This cover closes the left front tip of a robot's belt conveyor and steers containers onto the belt. x is from the belt's centre line, y rearward from the front roller's axis, z up from the belt.

- Bearing block to cover: x 150.5 to 164.5, y -20 to 52, z -48 to -8. It moves 15 mm in y when the belt is tensioned, and has an M4 thread in its underside at x 157.5, y 18.
- First guide roller: 20 mm diameter at x 145.8, y 8. Its screw's head reaches z = 22.
- Guide bar under the rollers: x 138.8 to 152.8, z 3 to 11, from y 1 rearward.
- Hood face: leans back 11.5° and crosses belt height at y = 126. It is 7 mm thick, with 9 mm holes at x 188, z -38 and 9.
- Containers are 250 wide and arrive up to 20 off centre.
- It comes off with one screw, for tensioning.
- It gets knocks and disinfectant.
- 40 a year.

A hollow cover with pegs, a slanted root and a guiding cheek has undercuts every way. Printed in PA12 powder it needs no tool, and it survives knocks from containers.

The cheek does the steering. Its edge narrows from x = 149 near the tip to 136.5 just ahead of the first roller's axis, at about 24° to the travel. A container 24 off centre still meets the rounded start of that slope. The cheek starts 2 above the belt, so the belt never rubs it, and a round recess clears the roller by 1.

A 3 mm roof reaches over the rollers' outer edges, and its underside at z = 24 clears their screws. The side wall is at least 3 mm thick, and the front wall 6.

At the root, two 7 mm pegs enter the face's 9 mm holes and carry that end. One M4 screw from below holds the front. It passes a slot that allows 15 mm of travel, because the bearing block moves with the belt's tension while the nose stays put. The screw clamps 4.5 mm of solid floor. The nose is smoothed and painted.

CAD program (OpenSCAD, mm):

```openscad
// Left nose.
// The cover over the conveyor's nose bearing. Its lip roofs the guide rollers, and the cheek under its flared tip leads the load in between them.
// It plugs into the face, and comes off with one screw when the belt is tensioned.
// Here y = 0 lies 428 behind the front roller's axis, and z = 0 is the floor, 935 below the belt.

$fn = 96;
eps = 0.01;

STOUT = 3.04;
THICK_PLATE = 9.53;

WALL = 3;
HOOD_Z0 = 848;
HOOD_Z1 = 1336;
HOOD_MID = (HOOD_Z0 + HOOD_Z1) / 2;
FACE_Y = -270;
FACE_LEAN = 11.5;
FACE_T = 4;
MOUTH_X = 147;
BELT_Z = 935;
BELT_T = 2;
ROLLER_D = 52;
ROLLER_Z = BELT_Z - BELT_T - ROLLER_D / 2;
NOSE_ROLLER_Y = -428;
SIDE_X = 141;
SIDE_T = THICK_PLATE;
SIDE_STEP = [-427, BELT_Z - 3];  // ahead of the guide bar it stays under the belt, and the nose's cheek stands over it
SIDE_MID = SIDE_X + SIDE_T / 2;
SIDE_OUT = SIDE_X + SIDE_T;
TAKE_UP = 15;
TAKE_UP_H = 40;
TAKE_UP_T = 14;
GUIDE_ROLLER_D = 20;
GUIDE_ROLLER = [SIDE_MID, -420];
NOSE_X = 202;
NOSE_TIP_X = 198;
NOSE_Y = -462;
NOSE_Z = [877, 962];
NOSE_R = 6;
NOSE_FLARE = [158, -395];
NOSE_CHEEK = [[149, -456], [136.5, SIDE_STEP[0] - 1]];  // it carries the flare on to the guide rollers
NOSE_CHEEK_Z = BELT_Z + 2;
NOSE_PEGS = [[188, 897], [188, 944]];
PEG_D = 7;
PEG_L = 14;
NOSE_SCREW_U = 18;  // one screw from below, so far behind the roller, holds a nose to its bearing block
NOSE_GRIP = 4.5;
NOSE_SCREW = [SIDE_OUT + TAKE_UP_T / 2, NOSE_ROLLER_Y + NOSE_SCREW_U];
NOSE_SCREW_Z = ROLLER_Z - TAKE_UP_H / 2 - NOSE_GRIP;

low = NOSE_Z[0];
high = NOSE_Z[1];
root = FACE_Y;
inner = SIDE_OUT + 1;

// A height over the floor, measured from the middle up the leaning face.
function up_face(z) = (z - HOOD_MID) / cos(FACE_LEAN);

function unit(v) = v / norm(v);

// The arc that rounds corner p between its neighbours a and b.
function corner(a, p, b, r) =
    let (u = unit(a - p), v = unit(b - p),
         half = acos(u * v) / 2,
         c = p + unit(u + v) * r / sin(half),
         from = p + u * r / tan(half) - c,
         to = p + v * r / tan(half) - c,
         start = atan2(from[1], from[0]),
         sweep = sign(cross(from, to)) * (180 - 2 * half),
         n = ceil(abs(sweep) / 360 * $fn))
    [for (i = [0:n]) c + r * [cos(start + sweep * i / n), sin(start + sweep * i / n)]];

function xy(p) = [p[0], p[1]];

// A polygon with round corners; a third number is that corner's radius.
module rounded(points) {
    n = len(points);
    polygon([
        for (i = [0:n - 1])
            let (p = points[i], r = len(p) > 2 ? p[2] : 0)
            each r > 0
                ? corner(xy(points[(i + n - 1) % n]), xy(p), xy(points[(i + 1) % n]), r)
                : [xy(p)]
    ]);
}

// A box between pairs of coordinates.
module block(x, y, z) {
    translate([x[0], y[0], z[0]])
        cube([x[1] - x[0], y[1] - y[0], z[1] - z[0]]);
}

module ball(r) {
    rotate_extrude()
        intersection() {
            circle(r);
            translate([0, -r]) square([r, 2 * r]);
        }
}

// Puts its children on the leaning face, with z out of it.
module on_face() {
    translate([0, FACE_Y, HOOD_MID])
        rotate([90 - FACE_LEAN, 0, 0])
            children();
}

// The outer form, round along its front and its outer side.
module body() {
    slope = (NOSE_X - NOSE_TIP_X) / (root - NOSE_Y);
    inset = NOSE_R * sqrt(1 + slope * slope);
    intersection() {
        translate([0, 0, low])
            linear_extrude(high - low)
                polygon([
                    [NOSE_FLARE[0], NOSE_Y], [NOSE_TIP_X, NOSE_Y], [NOSE_X, root],
                    [MOUTH_X, root], [MOUTH_X, NOSE_FLARE[1]]
                ]);
        hull()
            for (y = [NOSE_Y + NOSE_R, root + 10], z = [low + NOSE_R, high - NOSE_R])
                for (x = [MOUTH_X - 10, NOSE_TIP_X + slope * (y - NOSE_Y) - inset])
                    translate([x, y, z]) ball(NOSE_R);
    }
}

module shell() {
    difference() {
        body();
        block([0, inner], [NOSE_Y - eps, root + eps], [low - eps, high - WALL]);
        translate([0, root + 2 * WALL, 0])
            rotate([90, 0, 0])
                linear_extrude(root - NOSE_Y)
                    rounded([
                        [SIDE_X, low + WALL],
                        [NOSE_TIP_X - WALL, low + WALL, WALL],
                        [NOSE_TIP_X - WALL, high - WALL, WALL],
                        [SIDE_X, high - WALL]
                    ]);
    }
}

module cheek() {
    back = NOSE_FLARE[0] + WALL;
    translate([0, 0, NOSE_CHEEK_Z])
        linear_extrude(high - WALL - NOSE_CHEEK_Z)
            difference() {
                rounded([
                    [NOSE_FLARE[0], NOSE_Y],
                    [back, NOSE_Y],
                    [back, NOSE_CHEEK[1][1]],
                    [NOSE_CHEEK[1][0], NOSE_CHEEK[1][1], 0.5],
                    [NOSE_CHEEK[0][0], NOSE_CHEEK[0][1], 10]
                ]);
                translate(GUIDE_ROLLER) circle(GUIDE_ROLLER_D / 2 + 1);
            }
}

// The pads that carry the pegs; they run on through the face, which trims them.
module seats() {
    on_face()
        for (p = NOSE_PEGS)
            translate([p[0] + 2, up_face(p[1]), -1])
                linear_extrude(12 + 1)
                    offset(3) square([18 - 6, 14 - 6], center = true);
}

module pegs() {
    behind = (FACE_T + STOUT) / 2;
    for (p = NOSE_PEGS) {
        y = FACE_Y + up_face(p[1]) * sin(FACE_LEAN) + behind * cos(FACE_LEAN);
        z = p[1] - behind * sin(FACE_LEAN);
        translate([p[0], y + 5, z])
            rotate([90, 0, 0])
                rotate_extrude()
                    polygon([
                        [0, 0], [PEG_D / 2 - 1, 0], [PEG_D / 2, 1],
                        [PEG_D / 2, PEG_L], [0, PEG_L]
                    ]);
    }
}

module screw_slot(width, top) {
    translate([NOSE_SCREW[0], NOSE_SCREW[1], low - eps])
        linear_extrude(top - low + eps)
            hull()
                for (side = [1, -1])
                    translate([0, side * TAKE_UP / 2]) circle(d = width);
}

module left_nose() {
    difference() {
        union() {
            difference() {
                union() {
                    shell();
                    cheek();
                    seats();
                }
                on_face()
                    translate([0, -300, -100]) cube([300, 300, 100]);
            }
            pegs();
            block([inner, NOSE_SCREW[0] + 8],
                  [NOSE_SCREW[1] - TAKE_UP, NOSE_SCREW[1] + TAKE_UP],
                  [low, NOSE_SCREW_Z + NOSE_GRIP]);
        }
        screw_slot(9.6, NOSE_SCREW_Z);
        screw_slot(4.8, NOSE_SCREW_Z + NOSE_GRIP + eps);
    }
}

left_nose();
```
